- Job: holds the open end of a gantry's box beam in shape and gives a removable end cap something to fasten to.
- Beam tube: 380 mm square outside, 8 mm wall, inside corner radius 16 mm. The frame stays in it for good, flush with the tube's end.
- Cap: 366 mm wide and 376 mm high, flat against the frame and the tube's end, with four 6.6 mm holes for M6 screws, at ±160 mm across and ±135 mm up from the frame's centre.
- Load: the cap weighs about 3.3 kg. An end stop about 0.1 m further in can push along the beam with 27 kN.
- The beam's inside must stay open to inspection, at least 200 mm across.
- Indoors, in coolant mist.
- 60 a year.

The tube is 364 mm square inside. A 363 mm plate slips in with 0.5 mm a side if the tube is true to size, and its 20 mm corners clear the tube's 16 mm radius. Rolled tube this large may come about 2 mm under or over, with a seam bead inside, and a 363 mm plate can then jam. So measure each tube's end before cutting, make the plate 1 mm smaller than the inside, and grind the bead away where the plate sits. It is welded in, so S235 suits, and laser cutting gives the outline and the opening in one step.

The 240 mm opening leaves room for a lamp and an arm. Its 60 mm corner radii keep material where the frame resists the tube going out of square. The remaining border is 61.5 mm wide.

The cap's screws go into four M6 threads tapped through the border. At 9.53 mm the plate gives about 1.6 diameters of thread, so no nuts are needed behind it, where nobody can reach once the cap is on. The threads lie 21.5 mm from the side edges, clear of the weld.

The cap covers the joint between frame and tube, so the weld there must be ground flush. Square edges would leave little weld after grinding. So the plate has a 4 mm x 45° bevel round the outer edge of the face toward the cap, and the weld that fills it stays when the surface is ground. The bevel is ground or milled after the laser cutting.

CAD program (build123d, mm):

```python
"""Beam end frame."""

from collections import namedtuple
from build123d import *

DOWN = (0, 0, -1)
PITCH = {3: 0.5, 4: 0.7, 5: 0.8, 6: 1, 8: 1.25, 10: 1.5, 12: 1.75, 16: 1.5, 20: 2.5, 24: 1.5}  # M16 and M24 are fine threads
CLEAR = {3: 3.4, 4: 4.5, 5: 5.5, 6: 6.6, 8: 9, 10: 11, 12: 13.5, 20: 22}


def grid(xs, ys):
    return [(x, y) for x in xs for y in ys]


BEAM = 380
BEAM_R = 24
BEAM_WALL = 8
RIB_T, RIB_GAP, RIB_OPENING = 9.53, 0.5, 240
CAP_SCREWS = grid((-160, 160), (-135, 135))
WELD_BEVEL = 4  # at 45 degrees; holds the weld that is ground flush under the cap
Bore = namedtuple("Bore", "kind d depth at along")  # kind: drill, ream, tap, sink (d is the screw's) or flat (a counterbore)


def bores(kind, d, depth, points, z, along=DOWN):
    return [Bore(kind, d, depth, (x, y, z), along) for x, y in points]


def tap_drill(d):
    return round(d - PITCH[d] + 0.01, 1)


def pilot_drill(bore):
    return {"tap": tap_drill, "sink": CLEAR.get, "ream": lambda d: round(d) - (0.2 if d < 13 else 0.5)}.get(bore.kind, float)(bore.d)


def drill_depth(bore):
    return bore.depth + {"tap": 3 * PITCH.get(bore.d, 0), "ream": 2}.get(bore.kind, 0)


def drill(holes):
    """Cuts the holes in the part that is being built."""
    cutters = []
    for h in holes:
        r = pilot_drill(h) / 2
        wall = {"tap": [(h.d / 2, 0), (h.d / 2, h.depth), (r, h.depth)], "sink": [(1.125 * h.d, 0), (r, 1.125 * h.d - r)]}.get("tap" if h.kind == "ream" else h.kind, [(r, 0)])
        tip = drill_depth(h) + (0 if h.kind == "flat" else 0.6 * r)
        half = Face(Wire.make_polygon([(x, 0, z) for x, z in [(0, -1), (wall[0][0], -1), *wall, (r, drill_depth(h)), (0, tip)]]))
        cutters.append(Plane(h.at, z_dir=h.along) * Solid.revolve(half, 360, Axis.Z))
    add(cutters, mode=Mode.SUBTRACT)


def make_beam_rib():
    size = BEAM - 2 * (BEAM_WALL + RIB_GAP)
    with BuildPart() as p:
        with BuildSketch():
            RectangleRounded(size, size, BEAM_R - 4)
            RectangleRounded(RIB_OPENING, RIB_OPENING, 60, mode=Mode.SUBTRACT)
        extrude(amount=RIB_T)
    return p.part


END_FRAME_BORES = bores("tap", 6, RIB_T + 2, CAP_SCREWS, RIB_T)

with BuildPart() as p:
    add(make_beam_rib())
    chamfer(p.faces().sort_by(Axis.Z)[-1].outer_wire().edges(), WELD_BEVEL)
    drill(END_FRAME_BORES)

result = p.part
```
